When the hood of a cleaning robot swings open to 90 degrees, two links, one on each side, must end the swing so that nothing pulls on its gas springs. Each link joins a pin on the hood to a pin on the body. Both pins are 8 mm thick with 5 mm of free length under their heads, and they are 98.2 mm apart with the hood shut and 256.5 mm apart when it is open, growing steadily in between. If someone pushes the open hood back, one link may have to hold 500 N. It works indoors near a water tank; 800 a year.

The distance between the pins more than doubles, so a plain link won't do. A folding link needs a third joint and room to fold. A flat bar with a long slot needs neither.

I cut it from 3 mm mild steel, 18 mm wide and 274 mm long. That leaves 2 mm of side play under the pin heads. The eye for the hood's pin is drilled to 8.1 mm. The slot is 8.4 mm wide; its far end meets the body's pin at 256.5 mm and stops the hood. Its near end leaves about 6 mm free when the hood is shut, so the stay never holds the hood off its pads.

Beside the slot, two strips of 4.8 x 3 mm remain. At 500 N they carry 500 / 28.8 = 17 MPa. The bridge at the slot's end is loaded more: as a short clamped beam it bends at 500 x 13.2 / 8 / 11.5 = 72 MPa, still far below the steel's 235. Tumbling takes the burr off the slot, where the pin slides, and zinc plating protects the steel.

CAD program (build123d, mm):

```python
"""Stay. Its eye is at the origin; the far end of its slot stops the hood."""

import math
from build123d import *

hinge_y = 678.5
hinge_z = 446
hood_opens = 90
bracket_t = 3
stay_top = (563.5, 455)
stay_foot = (470, 425)
stay_w = 18
stay_pin = 8
stay_shut = math.dist(stay_top, stay_foot)
stay_open = math.dist(Vector(stay_top[0] - hinge_y, stay_top[1] - hinge_z).rotate(Axis.Z, -hood_opens),
    Vector(stay_foot[0] - hinge_y, stay_foot[1] - hinge_z))
X, Y, Z = Vector(1, 0, 0), Vector(0, 1, 0), Vector(0, 0, 1)
CUT = Mode.SUBTRACT


def discs(points, d):
    with BuildSketch() as sketch:
        with Locations(*points):
            Circle(d / 2)
    return sketch.sketch


def slots(points, length, width, angle=0):
    with BuildSketch() as sketch:
        with Locations(*points):
            SlotOverall(length, width, rotation=angle)
    return sketch.sketch


def along(axis, sketch, a, b, mode=Mode.ADD):
    """Extrudes a sketch from a to b along x (the sketch is in y, z), y (in x, z) or z (in x, y)."""
    plane, way = {"x": (Plane.YZ.offset(a), X), "y": (Plane.XZ.offset(-a), Y), "z": (Plane.XY.offset(a), Z)}[axis]
    return extrude(plane * sketch, abs(b - a), dir=way * (1 if b > a else -1), mode=mode)


def holes(axis, points, d, a, b):
    return along(axis, discs(points, d), a, b, CUT)


near, far = stay_shut - 6, stay_open - 0.2
with BuildPart() as part:
    along("z", slots([(far / 2, 0)], far + stay_w, stay_w), -bracket_t / 2, bracket_t / 2)
    along("z", slots([((near + far) / 2, 0)], far - near + stay_pin + 0.4, stay_pin + 0.4), -bracket_t, bracket_t, CUT)
    holes("z", [(0, 0)], stay_pin + 0.1, -bracket_t, bracket_t)

result = part.part
```
